We need the lid that closes the sloping side of a robot arm's base. It gets leaned on, scraped by cases and wiped down, and it must come off for service.

Positions run down the slope from the line where its plane meets the base's upright plate, which stands 19 mm higher, and sideways from the centreline. The frame below is 120 mm wide over its two 12 mm side edges, and runs from 4.2 to 222 mm. It has M3 threads at 14, 105 and 196 mm, each 54 mm either side, and at 9.9 and 216.4 mm, each 12.5 mm either side. A foam seal lies between.

A socket panel, 89 × 64 mm, sits on top, centred at 168.5 mm. Its M3 screws are at 136 and 201 mm, 27.5 mm either side. Behind it a 20.4 mm square body at 152 mm, with M3 nuts 15 mm either side, and a lock nut at 195 mm, 24 mm long and 27.7 mm wide, must pass through the lid. A cable may pull on the panel with 100 N. Yearly need: 100.

Scrapes and wiping rule out paint, so the lid is bare 304 stainless, laser cut from 1.5 mm sheet. It stays flat and needs no bending. Left square as cut, its edges could slice a hand that leans on the lid or wipes it. So after cutting all of them, round the window and the holes too, are deburred and rounded by 0.3 mm on both faces.

It measures 221 × 120 mm, flush with the sides of the frame, with 2 mm corners. Ten Ø3.4 holes match the frame's threads, and four more match the panel's screws.

One window serves both sockets. It is 79 × 44 mm and runs from 129 to 208 mm. With a flat facing down the slope, the lock nut ends at 207 mm and passes with 1 mm to spare. With a corner there it would reach 208.9 mm and catch the lid by 0.9 mm, so the nut must be held with a flat that way while its socket is tightened, before the panel goes on. The panel still covers the window by 5 mm at the ends and 10 mm at the sides.

When the cable pulls with 100 N, each side carries 50 N from the panel's screws to the frame's, 26.5 mm further out. That is 1,325 Nmm. Over the 65 mm between the panel's screws, 1.5 mm sheet sees about 54 MPa, roughly a quarter of its yield strength.

CAD program (CadQuery, mm):

```python
"""Slope cover. x runs down the slope."""

import math
import cadquery as cq

TRAY_FLOOR = 27
PLATE_T = 15
PLATE_TOP = TRAY_FLOOR + PLATE_T
WEDGE_W = 120
CHEEK_T = 12
FOOT_T = 10
SLOPE_TOP = 212
SHEET_T = 1.5
EDGE_R = 0.3  # deburred and rounded after cutting, for the hands that lean on the lid and wipe it
WEDGE_Z = PLATE_TOP + FOOT_T
WEDGE_RUN, WEDGE_TOE = SLOPE_TOP - WEDGE_Z, 3  # the slope falls at 45 degrees
CHEEK_Y = (WEDGE_W - CHEEK_T) / 2
BAR_SIDE = 8  # a bevelled bar shuts the wedge at its toe and at its ridge
BAR_SCREW_Y = 12.5  # two of the cover's screws go into each
SLOPE_L, SLOPE_CORNER, SLOPE_SCREWS = 221, 2, (14, 105, 196)
PANEL_FROM = 124
PANEL_TO = 213
PANEL_W = 64
WINDOW_L = 79
WINDOW_W = 44
CLEAR = {2: 2.4, 2.5: 2.9, 3: 3.4, 4: 4.5, 5: 5.5, 6: 6.6, 8: 9}
BAR_SCREWS = [math.sqrt(2) * x for x in (WEDGE_TOE + BAR_SIDE / 2, WEDGE_RUN - WEDGE_TOE - BAR_SIDE / 2)]
SLOPE_POINTS = [(s, side * y) for row, y in ((SLOPE_SCREWS, CHEEK_Y), (BAR_SCREWS, BAR_SCREW_Y)) for s in row for side in (1, -1)]
PANEL_SCREWS = [(s, side * (PANEL_W / 2 - 4.5)) for s in (PANEL_FROM + 12, PANEL_TO - 12) for side in (1, -1)]

window = (
    cq.Workplane("XY", origin=((PANEL_FROM + PANEL_TO) / 2, 0, 0))
    .box(WINDOW_L, WINDOW_W, SHEET_T, centered=(True, True, False))
    .edges("|Z")
    .fillet(4)
)
screws = cq.Workplane("XY").pushPoints(SLOPE_POINTS + PANEL_SCREWS).circle(CLEAR[3] / 2).extrude(SHEET_T)

cover = (
    cq.Workplane("XY", origin=(0.5, 0, 0))
    .box(SLOPE_L, WEDGE_W, SHEET_T, centered=(False, True, False))
    .edges("|Z")
    .fillet(SLOPE_CORNER)
    .cut(window)
    .cut(screws)
    .faces("|Z")
    .edges()
    .fillet(EDGE_R)  # all edges of both faces
)

result = cover
```
